An incubator carries its electronics and gas parts on its back panel, and they need a housing. Datum: x from the cabinet's middle, z from the floor, depth outward from the panel.

- Equipment and hoses reach 68 mm out, between x = -315 and 195. Leads enter the plinth at z = 152; the motor's top is near z = 840.
- M4 nuts in the panel: x = -337 at z = 195, 510 and 873; x = 214 at z = 195, 459 and 873.
- Two connection panels must stay reachable from the sides. Their outer faces are at x = -324.5 (z = 526 to 688) and x = 201.5 (z = 205 to 437), and both reach 61 mm out.
- A service plate, 99 x 122 mm, gives access to the control board. Its M4 screws are at x = -181, z = 347 and 447.

There is mains voltage inside, so no opening may admit a 12 mm test finger. The electronics need air from both sides, and the housing needs an M4 earth stud. 2,000 a year.

The housing is one sheet of 1 mm galvanised steel, punched, folded into a box and powder coated. A box this size needs no tool of its own that way, and steel can be earthed.

Inside it is 527 x 786 mm and 77 mm deep, which leaves 9 mm over the hoses. It reaches down to z = 132, so the plinth leads are covered. Flanges along both sides take the six M4 screws.

The side windows end 58 mm out and stop 7 mm short of each connection panel's ends. The panels lap behind the edges and close them. The windows also cut through the flanges, so the cover goes straight on over the panels.

Air passes 44 slots of 40 x 6 mm, about 100 cm² in all; 6 mm keeps the test finger out. An 80 mm square opening lies behind the service plate, with clinch nuts 10 mm above and below it. A 4 mm hole in the bottom takes the earth stud. There is a 3 mm drain hole low in the rear wall, and one rear corner is bevelled by 14 mm.

The part in CadQuery (millimetres):

```python
"""Rear cover."""

import cadquery as cq

T = 1
BLIND_NUT = {3: (4.2, 6.3, 9.6, 5.3), 4: (5.4, 7.9, 11.2, 7.1), 5: (6.4, 8.7, 11.2, 7.1)}  # by thread: hole, body, length, depth of thread
COVER_X, COVER_Y, COVER_Z, COVER_BEVEL, COVER_FLANGE = (-325, 202), -77, (132, 918), 14, 21
COVER_SCREWS = [(-337, 873), (-337, 510), (-337, 195), (214, 873), (214, 459), (214, 195)]
VENT, VENT_Y = (40, 6), (-55, -41, -27, -13)
VENT_Z = ((875, 815, 755, 295, 235, 175), (875, 815, 755, 529, 469))
ALARM_Z = (533, 681)
INLET_Z = (212, 430)
WINDOW_Y = -58
HATCH_AT = (-181, 391)
HATCH_SCREWS = (56, -44)
COVER_EARTH = (120, -40)


def folded(plane, span, t, path):
    """Folded sheet, lying to the left of the path; the inside radius is one thickness."""
    near = [cq.Vector(*p) for p in path]
    along = [(b - a).normalized() for a, b in zip(near, near[1:])]
    left = [cq.Vector(-d.y, d.x) for d in along]
    far = [p + (m + n) * (t / (1 + m.dot(n))) for p, m, n in zip(near, left[:1] + left, left + left[-1:])]
    bends = [(p, q) if m.cross(n).z > 0 else (q, p) for p, q, m, n in zip(near[1:], far[1:], left, left[1:])]
    section = cq.Sketch().polygon([(p.x, p.y) for p in near + far[::-1] + near[:1]])
    for outer, inner in bends:
        section.reset().vertices(cq.NearestToPointSelector(outer.toTuple())).fillet(2 * t)
        section.reset().vertices(cq.NearestToPointSelector(inner.toTuple())).fillet(t)
    section.reset()
    return cq.Workplane(plane).workplane(offset=span[0]).placeSketch(section).extrude(span[1] - span[0])


HATCH_HOLES = [(HATCH_AT[0], HATCH_AT[1] + v) for v in HATCH_SCREWS]

(left, right), back, (low, high), bevel = COVER_X, COVER_Y, COVER_Z, COVER_BEVEL
lid = [(left - T, -0.5), (left - T, back + 4), (right - bevel + 4, back + 4), (right + T, back + bevel + T), (right + T, -0.5)]

cover = folded("XY", (low + 1.5, high - 1.5), T, [(right + COVER_FLANGE, 0), (right, 0), (right, back + bevel), (right - bevel, back), (left, back), (left, 0), (left - COVER_FLANGE, 0)])
cover = cover.union(folded("YZ", (left + 1.5, right - bevel - 1), T, [(-0.5, low), (back, low), (back, high), (-0.5, high)]))
for z in (low - T, high):
    cover = cover.union(cq.Workplane("XY", origin=(0, 0, z)).polyline(lid).close().extrude(T))

for x, rows, (z0, z1) in zip(COVER_X, VENT_Z, (ALARM_Z, INLET_Z)):
    vents = (
        cq.Workplane("YZ", origin=(x - 2, 0, 0))
        .pushPoints([(y, z) for y in VENT_Y for z in rows])
        .slot2D(*VENT, 90)
        .extrude(4)
    )
    window = (
        cq.Workplane("YZ", origin=(x - 30, 0, (z0 + z1) / 2))
        .rect(-2 * WINDOW_Y, z1 - z0)
        .extrude(60)
        .edges("|X")
        .fillet(5)
    )
    cover = cover.cut(vents).cut(window)

flange_plane = cq.Workplane("XZ")
back_plane = cq.Workplane("XZ", origin=(0, back, 0))

cover = cover.cut(flange_plane.pushPoints(COVER_SCREWS).circle(4.5 / 2).extrude(T))
cover = cover.cut(back_plane.center(HATCH_AT[0], HATCH_AT[1] + 6).rect(80, 80).extrude(T))
cover = cover.cut(back_plane.pushPoints(HATCH_HOLES).circle(BLIND_NUT[4][0] / 2).extrude(T))
cover = cover.cut(cq.Workplane("XY", origin=(0, 0, low - T)).pushPoints([COVER_EARTH]).circle(4 / 2).extrude(T))
cover = cover.cut(back_plane.pushPoints([((left + right - bevel) / 2, low + 5)]).circle(3 / 2).extrude(T))  # drain

tips = [(x, z) for x, window in zip((left - COVER_FLANGE, right + COVER_FLANGE), (ALARM_Z, INLET_Z)) for z in (low + 1.5, *window, high - 1.5)]
cover = cover.cut(flange_plane.pushPoints(tips).polygon(4, 2 * 7).extrude(T))  # the flanges' corners are clipped

result = cover
```
